A 150 g fighting robot needs a cover, 150 a year, that closes its body under a spinning bar, vents it, and stops two gearmotors from lifting or sliding inward. On the body's rim, with x from the centreline and y rearward, it screws to 1.7 mm pilots at (±17.5, −10.1) and (0, 45.7); it clears a 27.9 mm bell turning about (0, 0.8) and leaning 5° forward, tyres at x ±42.7, and the bar, 6.4 mm above the rim at y 0 and falling 5° toward the front. The gearmotors lie across at y 35.8 with backs at x ±12.5, tops 2.4 mm and wires 4.2 mm below the rim; a switch at (18, 12) is worked with a key through the body's floor, a 3 mm pin at (14.6, 17.6) goes in from above to lock the bar, and battery leads at x 15 to 22, y −2 to 10 rise 0.5 mm over the rim.

Everything that stands out is on the underside, so I print the lid in PETG on its flat top face and need no supports. A plate 1.6 mm thick leaves the screw heads clear of the bar.

The gearmotors are held by one block, 7 mm wide. It reaches 4 mm down between their backs, just above the wires, with 0.15 mm of play at each side. A step on each side runs 5 mm out over the cans, 0.15 mm above them, so they can neither lift nor slide inward.

The bell passes through a cut-out of 15 mm radius, about 1 mm clear, which opens to the front. One opening 6.6 mm wide lets the pin through and leaves the switch in view. The switch must not be worked through it, as that would put a hand in the bar's path; the key from below keeps the body between them. Four dog-leg slots, 3.2 mm wide, let air through.

Over the battery leads I take 0.6 mm off the underside, which leaves 1 mm of plate. The screws pass through 2.6 mm holes, the rear one in an ear that follows its boss.

The model, in FreeCAD:

```python
"""Lid."""

import math

import FreeCAD as App
import Part
from FreeCAD import Vector

TUB_H = 17.6
SIDE_X, REAR_Y = 39.4, 43.8
RING_R = 15
BOSS_R, BOSS_FOOT = 2.4, 4.5
LID_SCREWS = [(17.5, -10.1), (-17.5, -10.1), (0, 45.7)]
LID_T = 1.6
LID_HOLE_D = 2.6
LID_CORNER_Y, LID_TIP_Y = -6.2, -12.7
LID_MOUTH_X = 14.8
SLOT_W, SLOT_X, SLOT_REAR_Y, SLOT_KNEE_Y, SLOT_TOE = 3.2, (25, 31.7), 22, 2.3, 3.3
HATCH_X, HATCH_Y, HATCH_W, HATCH_FRONT_Y, HATCH_WEB, HATCH_R = 15.7, 16.4, 6.6, 4.8, 1.3, 1.4
KEEPER_W, KEEPER_Z, KEEPER_LAP, KEEPER_PLAY, KEEPER_LEAD = 7, 13.6, 5, 0.15, 0.3  # the block that shuts the gearmotors in
RELIEF_X, RELIEF_Y, RELIEF_DEPTH = (15, 22.4), (-2.6, 10), 0.6  # headroom for the pack's leads
WEAPON_LEAN = 5  # the axis leans toward the nose
BAR_TOP_Z = 27
AXLE_Y = 35.8
AXLE_Z = 9.2
GEAR_FACE_X = 36.5
N20_H = 12
GEARBOX_L = 9
CAN_L = 15
RING_Y = (BAR_TOP_Z - TUB_H) * math.tan(math.radians(WEAPON_LEAN))  # the weapon axis at the rim
CAN_BACK = -GEARBOX_L - CAN_L


def both_sides(half):
    """The left half of an outline, front to rear, closed by its mirror image."""
    return [*half, *((-x, y) for x, y in reversed(half))]


def lines(points):
    """Edges of an open polyline in the XY plane."""
    return Part.makePolygon([Vector(x, y, 0) for x, y in points]).Edges


def arc(start, middle, end):
    """Edge of an arc through three points in the XY plane."""
    return Part.Arc(*(Vector(x, y, 0) for x, y in (start, middle, end))).toShape()


def plate(edges, height=LID_T):
    """Solid on the XY plane from the edges of a closed outline."""
    return Part.Face(Part.Wire(edges)).extrude(Vector(0, 0, height))


def rear_ear():
    """Outline of the rear screw's boss, and of the lid's ear over it."""
    x, y = LID_SCREWS[2]
    dx, dy = BOSS_FOOT - x, REAR_Y - y
    angle = math.atan2(dy, dx) + math.acos(BOSS_R / math.hypot(dx, dy))
    tip_x, tip_y = x + BOSS_R * math.cos(angle), y + BOSS_R * math.sin(angle)
    return [
        arc((tip_x, tip_y), (x, y + BOSS_R), (-tip_x, tip_y)),
        *lines([(-tip_x, tip_y), (-BOSS_FOOT, REAR_Y), (BOSS_FOOT, REAR_Y), (tip_x, tip_y)]),
    ]


def vent(x):
    """Outline of a dog-leg vent, its front leg at 45 degrees."""
    r = SLOT_W / 2
    d = r * math.sqrt(0.5)
    bend = math.radians(22.5)
    toe_x, toe_y = x - SLOT_TOE, SLOT_KNEE_Y - SLOT_TOE
    return [
        *lines([(x + r, SLOT_REAR_Y), (x + r, SLOT_KNEE_Y)]),
        arc(
            (x + r, SLOT_KNEE_Y),
            (x + r * math.cos(bend), SLOT_KNEE_Y - r * math.sin(bend)),
            (x + d, SLOT_KNEE_Y - d),
        ),
        *lines([(x + d, SLOT_KNEE_Y - d), (toe_x + d, toe_y - d)]),
        arc((toe_x + d, toe_y - d), (toe_x - d, toe_y - d), (toe_x - d, toe_y + d)),
        *lines([(toe_x - d, toe_y + d), (x - r, SLOT_KNEE_Y + r * math.tan(bend)), (x - r, SLOT_REAR_Y)]),
        arc((x - r, SLOT_REAR_Y), (x, SLOT_REAR_Y + r), (x + r, SLOT_REAR_Y)),
    ]


# Cut-out for the bell, open to the front
mouth_y = RING_Y - math.sqrt(RING_R**2 - LID_MOUTH_X**2)
outline = both_sides([(LID_MOUTH_X, mouth_y), (LID_MOUTH_X, LID_TIP_Y), (SIDE_X, LID_CORNER_Y), (SIDE_X, REAR_Y)])
lid = plate([*lines(outline), arc(outline[-1], (0, RING_Y + RING_R), outline[0])])

# Dog-leg vents
vents = [plate(vent(x)) for x in SLOT_X]
vents += [v.mirror(Vector(0, 0, 0), Vector(1, 0, 0)) for v in vents]
lid = lid.cut(vents)

# Web left around the bell, with the cylinder's seam turned away from the openings
web = Part.makeCylinder(RING_R + HATCH_WEB, LID_T + 2, Vector(0, RING_Y, -1))
web.rotate(Vector(0, RING_Y, 0), Vector(0, 0, 1), 180)

# Opening over the power switch
left, right = HATCH_X - HATCH_W / 2, HATCH_X + HATCH_W / 2
hatch = plate([
    *lines([(left, HATCH_Y), (left, HATCH_FRONT_Y), (right, HATCH_FRONT_Y), (right, HATCH_Y)]),
    arc((right, HATCH_Y), (HATCH_X, HATCH_Y + HATCH_W / 2), (left, HATCH_Y)),
]).cut(web)
corners = [e for e in hatch.Edges if e.BoundBox.ZLength > LID_T / 2 and e.CenterOfMass.y < HATCH_Y - 1]
hatch = hatch.makeFillet(HATCH_R, corners)
lid = lid.cut(hatch)

lid = lid.fuse(plate(rear_ear())).removeSplitter()
bosses = [Part.makeCylinder(BOSS_R, LID_T, Vector(x, y, 0)) for x, y in LID_SCREWS[:2]]
lid = lid.fuse(bosses).removeSplitter()
lid = lid.cut([Part.makeCylinder(LID_HOLE_D / 2, LID_T, Vector(x, y, 0)) for x, y in LID_SCREWS])

# Keeper: it stands between the gearmotors' backs and over their cans, so that they need no glue
back_x, can_z, foot_z = GEAR_FACE_X + CAN_BACK - KEEPER_PLAY, AXLE_Z + N20_H / 2 + KEEPER_PLAY - TUB_H, KEEPER_Z - TUB_H
profile = both_sides([
    (back_x - KEEPER_LEAD, foot_z),
    (back_x, foot_z + KEEPER_LEAD),
    (back_x, can_z),
    (back_x + KEEPER_LAP, can_z),
    (back_x + KEEPER_LAP, 0),
])
points = [Vector(x, AXLE_Y - KEEPER_W / 2, z) for x, z in profile]
keeper = Part.Face(Part.makePolygon(points + points[:1])).extrude(Vector(0, KEEPER_W, 0))
lid = lid.fuse(keeper).removeSplitter()

# Headroom where the pack's leads bend out of their plug
relief = Part.makeBox(
    RELIEF_X[1] - RELIEF_X[0], RELIEF_Y[1] - RELIEF_Y[0], RELIEF_DEPTH, Vector(RELIEF_X[0], RELIEF_Y[0], 0)
)
relief = relief.makeFillet(HATCH_R, [e for e in relief.Edges if e.BoundBox.ZLength > RELIEF_DEPTH / 2])
lid = lid.cut(relief.cut(web)).removeSplitter()

result = lid
Part.show(result)
```
